- Closes the gear side of a small servo and guides its output. Three per robot: 120,000 a year.
- Datum: output axis, on the joint with the middle case. x runs to the servo's rear.
- Case: x from -14 to 34 mm, 31.6 mm wide, walls 1.4 mm. Four 2.2 mm passages at x = -10 and 24.5, y = ±10, for 2 mm tapping screws that reach 4.4 mm above the joint.
- Output shaft: 9.0 mm across; the plate that it drives turns 8.2 mm above the joint.
- Gear pin: 2.0 mm steel at x = 13.2, top at 7.4 mm. Its pinion ends at 5.9 mm.
- Output gear: 22.2 mm across, top at 6.3 mm.
- Pin load: 30 N sideways at stall, up to 65 N as the clutch slips.
- Each side takes a sliding plate, 16 mm square and 2 mm thick, on a 7.8 mm neck, its middle 8.1 mm below the joint; this cover makes the upper half of its slot.
- The ends of three kit axles, 4.8 mm, can enter 6 mm deep from above at x = 30.2, y = -8, 0 and 8.
- Greased inside, indoor use.

Little height is left between the gears and the turning plate: the cover's outer face can stand 7.9 mm above the joint, and a 1.4 mm roof then clears the output gear by 0.2 mm. The shaft runs in a plain 9.1 mm bore in that roof.

The gear pin is the tight spot. The output gear reaches within 2.1 mm of its centre, so I give it a boss only 3.8 mm wide beside the gear. That leaves about 0.8 mm of bearing length after chamfers. At stall it sees 30 / (2 × 0.8) = 19 MPa; at 65 N it is 41 MPa, close to what ABS bears, so this needs testing.

Lips 2 mm thick hang down at both sides and hook over the sliding plates. Tongues reach 1.2 mm into the case to locate the cover. Four bosses take tapping screws that come up through the case, and a solid rear block holds the three axle holes.

It is moulded in ABS, parted at the joint, without slides.

The part in CadQuery (millimetres):

```python
"""Servo gear cover. z = 0 is the middle of the servo; the joint with the case lies at z = 8.1."""

import math
import cadquery as cq

GRID = 8
HOLE = 4.9
DRAFT = 0.6
WALL, LEAD_IN = 1.4, 0.3
PLATE, PLATE_THICK, NECK, LIP, SLOT_PLAY = 16, 2, 7.8, 2, 0.1
SLOT_DEEP, SLOT_HALF, MOUTH_HALF = LIP + PLATE_THICK + 2 * SLOT_PLAY, PLATE / 2 + SLOT_PLAY, NECK / 2 + 2 * SLOT_PLAY


def block(x0, x1, y0, y1, start, end, r=0):
    """A rectangular prism from z = start to end, narrowing toward end by the draft."""
    outline = cq.Sketch().rect(abs(x1 - x0), abs(y1 - y0))
    if r:
        outline = outline.vertices().fillet(r)
    return (
        cq.Workplane("XY", origin=((x0 + x1) / 2, (y0 + y1) / 2, start))
        .placeSketch(outline)
        .extrude(end - start, taper=DRAFT)
    )


def discs(d, centres, start, end, draft=DRAFT):
    """Round prisms that are d across at start, narrowing toward end by the draft."""
    return (
        cq.Workplane("XY", origin=(0, 0, start))
        .pushPoints(centres)
        .circle(d / 2)
        .extrude(end - start, taper=draft)
    )


def cones(d, centres, start, end):
    """Round cores from start to end, where they are d across; they widen toward start by the draft."""
    return discs(d + 2 * abs(end - start) * math.tan(math.radians(DRAFT)), centres, start, end)


def straight_seat(d, centre, mouth, end):
    """A bore that grips or guides: it has a lead-in and no draft."""
    lead_in = cq.Solid.makeCone(
        d / 2 + LEAD_IN + 0.1, d / 2 - 0.1, LEAD_IN + 0.2, cq.Vector(*centre, mouth - 0.1), cq.Vector(0, 0, 1)
    )
    return discs(d, [centre], mouth, end, draft=0).union(cq.Workplane(obj=lead_in))


PINION = 10
WHEEL = 43
SERVO_MODULE = 0.5
GEAR_PIN = 2
MESH_CLOSE = 0.05  # centres stand this much short, as the tooth forces take up the bores' play
SCREW_PILOT = 1.55
BOSS_D = 4.4

SERVO_FRONT, SERVO_REAR, SERVO_SIDE, SERVO_FACE = -14, 34, 20, 16
SERVO_CASE = SERVO_SIDE - SLOT_DEEP
SERVO_CEILING = SERVO_FACE - WALL
SERVO_SCREWS = [(x, y) for x in (-10, 24.5) for y in (-10, 10)]
SERVO_PIN_X = SERVO_MODULE * (PINION + WHEEL) / 2 - MESH_CLOSE
OUTPUT_D = 9
SERVO_PIN_TOP = 15.5
SERVO_PIN_BOSS_D, SERVO_PIN_BOSS_END = 3.8, 14.2  # carries the gear pin's upper end, beside the output gear

# The cover's shell, tongues and lips; the lips make the upper half of the T-slots along the servo's sides.
piece = block(SERVO_FRONT, SERVO_REAR, -SERVO_SIDE, SERVO_SIDE, SLOT_HALF, SERVO_FACE, 1.2).cut(
    block(SERVO_FRONT + WALL, SERVO_REAR - WALL, WALL - SERVO_CASE, SERVO_CASE - WALL, SLOT_HALF, SERVO_CEILING, 1)
)
for s in (1, -1):
    piece = (
        piece
        .cut(block(SERVO_FRONT + WALL, SERVO_REAR - WALL, s * SERVO_CASE, s * (SERVO_SIDE - LIP), SLOT_HALF, SERVO_CEILING))
        .union(block(SERVO_FRONT + 1.2, SERVO_REAR - 1.2, s * (SERVO_SIDE - LIP), s * SERVO_SIDE, SLOT_HALF, MOUTH_HALF))
        .union(block(-6, 11, s * 13.3, s * (SERVO_CASE - WALL - 0.03), SERVO_CEILING, SLOT_HALF - 1.2))
        .union(block(-6, 11, s * 14, s * (SERVO_CASE - 0.5), SERVO_CEILING, SLOT_HALF))
    )
    for x in (3.5, 11.5):
        piece = piece.cut(
            block(x, x + 6, s * (SERVO_CASE + 0.3), s * (SERVO_SIDE - LIP - 0.3), SERVO_FACE, SERVO_CEILING - 0.1)
        )

piece = piece.union(block(26.4, SERVO_REAR - 1, -11.7, 11.7, SERVO_CEILING + 0.2, SLOT_HALF))

# Webs join the front bosses to the wall, so that no thin steel stands between them.
web_wide = BOSS_D - 0.4
for x, y in SERVO_SCREWS[:2]:
    piece = piece.union(block(SERVO_FRONT + 1, x, y - web_wide / 2, y + web_wide / 2, SERVO_CEILING, SLOT_HALF))

# Bosses with a pilot hole for a tapping screw, cored down to the floor.
boss_deep = SERVO_CEILING - SLOT_HALF
piece = (
    piece
    .union(discs(BOSS_D + boss_deep * 0.02, SERVO_SCREWS, SERVO_CEILING + 0.2, SLOT_HALF))
    .cut(cones(SCREW_PILOT - boss_deep * 0.01, SERVO_SCREWS, SLOT_HALF - 0.1, SERVO_CEILING))
)

piece = (
    piece
    .cut(cones(HOLE, [(30.2, k * GRID) for k in (-1, 0, 1)], SERVO_FACE + 0.1, SLOT_HALF + WALL))
    .cut(straight_seat(OUTPUT_D + 0.1, (0, 0), SERVO_CEILING, SERVO_FACE))
    .union(discs(SERVO_PIN_BOSS_D, [(SERVO_PIN_X, 0)], SERVO_CEILING, SERVO_PIN_BOSS_END))
    .cut(straight_seat(GEAR_PIN + 0.02, (SERVO_PIN_X, 0), SERVO_PIN_BOSS_END, SERVO_PIN_TOP + 0.05))
    .cut(cones(1.4, [(SERVO_PIN_X, 0)], SERVO_FACE + 0.1, SERVO_PIN_TOP + 0.05))
)

result = piece
```
